One side wall of an open channel 220 mm long that holds water with glycerol up to 70 mm deep. Zero is the wall's wet face at the channel floor, mid-length.

The wet face must be upright to 59 mm, then flare outward by 9 mm at the top, 85 mm up. It should look rough, with a visible seam along its foot. A turning sieve's tip passes 5 mm away, from 5.5 to 65.5 mm up; that gap must stay under 6.5 mm, including 0.4 mm of play in the sieve.

The floor ends 15 mm outside the wet face. From it, 7 mm outside that face, come two M4 screws at ±95 mm, reaching 10 mm up, and two 4 mm dowels at ±62 mm, standing 8 mm up. Each end plate brings a 4 mm dowel, 18 mm in, also 7 mm outside the face, at height 40, and up to 5.3 N m for both walls. Twenty a year.

Cast acrylic takes cement at the floor and ends. The wall fills the 15 mm available at its foot and thins to 6 mm at the top, where a 42 mm radius forms the flare.

It is milled lying flat with the wet face up, so the cutter reaches the whole flare and its texture. Broad hollows 0.4 mm deep cover the lower part, and pits 0.35 mm deep the upper. At the sieve's top the flare has opened the gap to 5.5 mm; with a pit and the sieve's play it stays just under 6.5 mm. A 1.2 mm chamfer along the foot makes the seam.

The screws get M4 threads 12 mm deep. Dowel holes are 4.2 mm, a slip fit, and 0.5 mm deeper than the dowels need, so the cemented faces close first. The wall is annealed before cementing to prevent crazing.

The part in FreeCAD (millimetres):

```python
"""Left wall."""

import math
import FreeCAD as App
import Part
from FreeCAD import Vector

LEAD_IN = 0.4  # chamfer at the mouths of the holes
CHIP_W, CHIP_L = 120, 220
FLOOR_T = 10
CHANNEL_DEPTH = 85
LEFT_WALL_X = -45
LEFT_WALL_T = CHIP_W / 2 + LEFT_WALL_X
FLARE_R, FLARE_Z = 42, 59  # the left wall curves outward from this height
SEAM_W = 1.2  # groove along the left wall's foot
PIT_R, PIT_DEPTH, PIT_L = 3, 0.35, 8
PIT_ROWS, PIT_ROW_PITCH, PIT_FIRST_ROW = 13, 3, -10  # along the wall, from the start of the flare
PITS_IN_ROW, PIT_PITCH = 14, 11.5
PIT_STAGGER = (-3, 2, -1, 3, -2, 1, -3, 3, 0)
HOLLOW_R, HOLLOW_DEPTH, HOLLOW_L = 10, 0.4, 13
HOLLOW_ROW_PITCH, HOLLOW_FIRST_ROW = 6, 8  # over the floor
HOLLOWS_IN_ROW, HOLLOW_PITCH = 7, 20
HOLLOW_STAGGER = (4, -6, 1, 8, -3, 6, -5)
SCREW_D = 4
SCREW_PITCH = 0.7
TAP_DEPTH, TAP_DRILL_DEPTH = 12, 15
DOWEL_L = 24
DOWEL_SEAT_L = 6  # in the plate under the floor, or in an end plate
DOWEL_SLIP_D, DOWEL_END_ROOM = 4.2, 0.5
WALL_DOWEL_DEPTH = DOWEL_L - DOWEL_SEAT_L - FLOOR_T + DOWEL_END_ROOM
END_DOWEL_DEPTH = DOWEL_L - DOWEL_SEAT_L + DOWEL_END_ROOM
FIXING_X, SCREW_Y, DOWEL_Y, END_DOWEL_H = 52, 95, 62, 40
LEFT_FIXING_X = -FIXING_X - LEFT_WALL_X


def left_wall(along, off=0):
    """(x, z) from the left wall's foot, at a distance along it from the start of its flare, and off it into the channel."""
    turn = max(along, 0) / FLARE_R
    return (-FLARE_R + (FLARE_R + off) * math.cos(turn), FLARE_Z + min(along, 0) + (FLARE_R + off) * math.sin(turn))


FLARE_LENGTH = FLARE_R * math.asin((CHANNEL_DEPTH - FLARE_Z) / FLARE_R)


def pit_rows():
    """The centre (x, y, z) of each row of pits."""
    rows = [left_wall(PIT_FIRST_ROW + k * PIT_ROW_PITCH, PIT_R - PIT_DEPTH) for k in range(PIT_ROWS)]
    return [(x, PIT_STAGGER[k % len(PIT_STAGGER)], z) for k, (x, z) in enumerate(rows)]


def hollow_rows():
    """The centre (x, y, z) of each row of hollows."""
    return [(HOLLOW_R - HOLLOW_DEPTH, y, HOLLOW_FIRST_ROW + k * HOLLOW_ROW_PITCH) for k, y in enumerate(HOLLOW_STAGGER)]


def seat(body, diameter, depth, mouth, direction):
    """Sinks a flat-bottomed hole with its lead-in into the body."""
    body = body.cut(Part.makeCylinder(diameter / 2, depth, mouth, direction))
    return body.cut(Part.makeCone(diameter / 2 + LEAD_IN, diameter / 2, LEAD_IN, mouth, direction))


def wall_holes(body, x):
    """Sinks a wall's tapped holes and dowel holes into its foot and its ends."""
    up = Vector(0, 0, 1)
    for y in (-SCREW_Y, SCREW_Y):
        mouth = Vector(x, y, 0)
        body = seat(body, SCREW_D, TAP_DEPTH, mouth, up)
        body = body.cut(Part.makeCylinder((SCREW_D - SCREW_PITCH) / 2, TAP_DRILL_DEPTH, mouth, up))
    for y in (-DOWEL_Y, DOWEL_Y):
        body = seat(body, DOWEL_SLIP_D, WALL_DOWEL_DEPTH, Vector(x, y, 0), up)
    for side in (-1, 1):
        mouth = Vector(x, side * CHIP_L / 2, END_DOWEL_H)
        body = seat(body, DOWEL_SLIP_D, END_DOWEL_DEPTH, mouth, Vector(0, -side, 0))
    return body


def capsule(radius, length):
    """A round-ended rod along y, the form of a pit or hollow."""
    h = length / 2
    d = radius * math.sqrt(0.5)
    bottom, top = Vector(0, -h - radius, 0), Vector(0, h + radius, 0)
    low, high = Vector(radius, -h, 0), Vector(radius, h, 0)
    outline = Part.Wire([
        Part.Arc(bottom, Vector(d, -h - d, 0), low).toShape(),
        Part.LineSegment(low, high).toShape(),
        Part.Arc(high, Vector(d, h + d, 0), top).toShape(),
        Part.LineSegment(top, bottom).toShape(),
    ])
    return Part.Face(outline).revolve(Vector(0, 0, 0), Vector(0, 1, 0), 360)


def sink_rows(body, form, rows, count, pitch):
    """Sinks rows of pits or hollows into the body, each row centred on its point."""
    for x, y, z in rows:
        for i in range(count):
            body = body.cut(form.translated(Vector(x, y + (i - (count - 1) / 2) * pitch, z)))
    return body


pit, hollow = capsule(PIT_R, PIT_L), capsule(HOLLOW_R, HOLLOW_L)

points = [Vector(x, -CHIP_L / 2, z) for x, z in (
    left_wall(0), (0, SEAM_W), (-SEAM_W, 0), (-LEFT_WALL_T, 0), (-LEFT_WALL_T, CHANNEL_DEPTH),
    left_wall(FLARE_LENGTH))]
mid_x, mid_z = left_wall(FLARE_LENGTH / 2)
flare = Part.Arc(points[-1], Vector(mid_x, -CHIP_L / 2, mid_z), points[0]).toShape()
profile = Part.Wire(Part.makePolygon(points).Edges + [flare])
wall = Part.Face(profile).extrude(Vector(0, CHIP_L, 0))
wall = wall_holes(wall, LEFT_FIXING_X)
wall = sink_rows(wall, hollow, hollow_rows(), HOLLOWS_IN_ROW, HOLLOW_PITCH)
wall = sink_rows(wall, pit, pit_rows(), PITS_IN_ROW, PIT_PITCH)

result = wall
Part.show(result)
```
